To sink a corkscrew's worm, the user turns this small handle at the very top with the fingers of one hand, against up to 1.5 N m. It fits over a steel sleeve, 7.5 mm across and 19 mm tall, that stands on a washer on top of a second, larger handle; heights are from the sleeve's foot. The sleeve has a 2 mm cross hole at 15 mm for a spring pin 18 mm long, which must not show from the front. The two handles turn separately, so they mustn't rub. The corkscrew is sold for its turned wood, is used with damp hands and goes in a box 85 mm wide. We make 20,000 a year.

Beech, turned in one piece with the grain along the arms, suits both the look and the load. A span of 58 mm puts the fingers about 22 mm out, so the full 1.5 N m takes 34 N a side. That bends the arm at the ball, where it is 11.8 mm thick, at under 3 MPa. The arms flare to 13.2 mm for grip.

The ball is 22.5 mm, which hides the 18 mm pin. Its hole is blind, drilled from the back, with the pin sunk 1 mm, and nearly 3 mm of wood stays closed at the front.

The sleeve's hole is 7.6 mm, for glue, and ends 4 mm above the pin's axis. The sleeve bottoms there, which brings the two pin holes level. The underside is faced flat 10.3 mm below the ball's centre, so it stays 4.7 mm clear of the washer. The outside is varnished.

The model, in CadQuery:

```python
"""Upper handle: origin in the ball's centre, on the pin's axis, 15 mm above the sleeve's foot; arms along x, back towards +y."""

from math import asin, cos, radians, sin, sqrt, tan
import cadquery as cq

DRILL_POINT = 118
UPPER = dict(ball=22.5, span=58, neck=11.8, end=13.2, dome=0.8, blend=1.2)
ARM_EDGE_R = 0.8
UPPER_UNDERSIDE = 10.3
SLEEVE_HOLE_D = 7.6
OVER_PIN = 4
PIN_D = 2
PIN_L = 18
PIN_SUNK = 1


def slope(degrees):
    return tan(radians(degrees))


def pin_hole(d, from_y, depth):
    """A blind hole from the back, which ends in the drill's point."""
    end = from_y - depth
    return (
        cq.Workplane("XY")
        .polyline([(0, from_y), (0, end - d / 2 / slope(DRILL_POINT / 2)), (d / 2, end), (d / 2, from_y)])
        .close()
        .revolve(360, (0, 0, 0), (0, 1, 0))
    )


def handle_body(ball, span, neck, end, dome, blend):
    """A ball between two flared arms with domed ends."""
    root, rim = (sqrt(ball**2 - neck**2) / 2, neck / 2), (span / 2 - dome, end / 2)
    dome_r = (dome**2 + rim[1] ** 2) / (2 * dome)
    half_angle = asin(rim[1] / dome_r) / 2
    mid = (span / 2 - dome_r * (1 - cos(half_angle)), dome_r * sin(half_angle))
    return (
        cq.Workplane("XY")
        .moveTo(-span / 2, 0)
        .threePointArc((-mid[0], mid[1]), (-rim[0], rim[1]))
        .lineTo(-root[0], root[1])
        .threePointArc((0, ball / 2), root)
        .lineTo(*rim)
        .threePointArc(mid, (span / 2, 0))
        .close()
        .revolve(360, (0, 0, 0), (1, 0, 0))
        .edges("%CIRCLE")
        .filter(lambda e: abs(abs(e.Center().x) - root[0]) < 0.01)
        .fillet(blend)
        .edges("%CIRCLE")
        .filter(lambda e: abs(abs(e.Center().x) - rim[0]) < 0.01)
        .fillet(ARM_EDGE_R)
    )


underside = cq.Workplane("XY", origin=(0, 0, -UPPER_UNDERSIDE))

handle = (
    handle_body(**UPPER)
    .cut(underside.rect(UPPER["span"], 2 * UPPER["ball"]).extrude(-UPPER["ball"]))
    .cut(underside.circle(SLEEVE_HOLE_D / 2).extrude(UPPER_UNDERSIDE + OVER_PIN))
    .cut(pin_hole(PIN_D, UPPER["ball"] / 2, PIN_SUNK + PIN_L))
)

result = handle
```
